Sliding this tube 25 mm along a fire nozzle changes a solid jet into a spray.

Datum: a shoulder on the fixed barrel, z forward. From there the barrel is 69.8 mm across up to z = 82, with O-rings at z = 50 and 72 made for a 70 mm bore. A deflector throws a sheet of water outward at 45 degrees, leaving its edge at z = 86, 48 mm across. Forward, the tube must catch that sheet and send it straight on; drawn back, it must let it pass.

A 5 mm plate with a 78.3 mm hole pushes the tube. In the forward position its rear face is at z = 86. A ring with an M78 x 1.5 thread clamps the plate; the ring's inner floor is at z = 108. The push is 750 N, 66 mm off the axis.

Wet, sometimes dry for months. 300 a year.

Both O-rings must stay on smooth bore through the whole stroke, and the off-centre push mustn't jam the tube. That sets its length of 82 mm. Forward it spans z = 25.5 to 107.5, drawn back 0.5 to 82.5, just off the shoulder.

With the tube forward, about 55 mm of it still guides on the barrel. Pushed 66 mm off the axis, it would jam only at a friction above 55 / (2 × 66) = 0.42. Dry anodised aluminium can reach that, and the tube's rear end rubs behind both O-rings, where no water wets it. So barrel, bore and O-rings must be coated with silicone grease before the tube goes on, and again at each yearly service. Greased, the friction is below 0.2, and the tube slides.

It is turned from 6061-T6 tube. The 70 mm bore is finished in one pass and hard anodised, against wear and against sticking after long rest. A flared rear mouth leads the O-rings in.

Outside it is 84 mm, stepping down to the 78 mm thread at z = 86. The 3 mm step carries the push plate, and the thread ends 0.5 mm short of the ring's floor, so the ring clamps the plate and not the tube's end.

The part in build123d (millimetres):

```python
"""Pattern sleeve, in its forward position. z points forward, and the barrel's shoulder, the brief's datum, is at z = 140 here."""

from build123d import *

SEAL_D = 70
PATTERN_START = 165.5
PATTERN_OD = 84
LINK_Z = 226
PATTERN_END = 247.5
NOSE_THREAD = 78


def outline(points, plane=Plane.XY):
    """A closed sketch through (x, y) corners; a third number chamfers the corner, or rounds it if negative."""
    with BuildSketch(plane) as sketch:
        with BuildLine():
            Polyline(*[p[:2] for p in points], close=True)
        make_face()
        for x, y, size in (p for p in points if len(p) > 2):
            corner = sketch.vertices().sort_by_distance((x, y, 0))[0]
            chamfer(corner, size) if size > 0 else fillet(corner, -size)
    return sketch.sketch


def section(profile):
    """The half section of a round piece, from (diameter, z) corners."""
    return outline([(p[0] / 2, *p[1:]) for p in profile], Plane.XZ)


PATTERN_OUTSIDE = [(PATTERN_OD, PATTERN_START, 2.5), (PATTERN_OD, LINK_Z, 0.5), (NOSE_THREAD, LINK_Z), (NOSE_THREAD, PATTERN_END, 1)]
PATTERN_INSIDE = [(SEAL_D + 0.6, PATTERN_END), (SEAL_D, PATTERN_END - 0.3), (SEAL_D, PATTERN_START + 2), (SEAL_D + 1.4, PATTERN_START)]

with BuildPart() as part:
    revolve(section(PATTERN_OUTSIDE + PATTERN_INSIDE), Axis.Z)

result = part.part
```
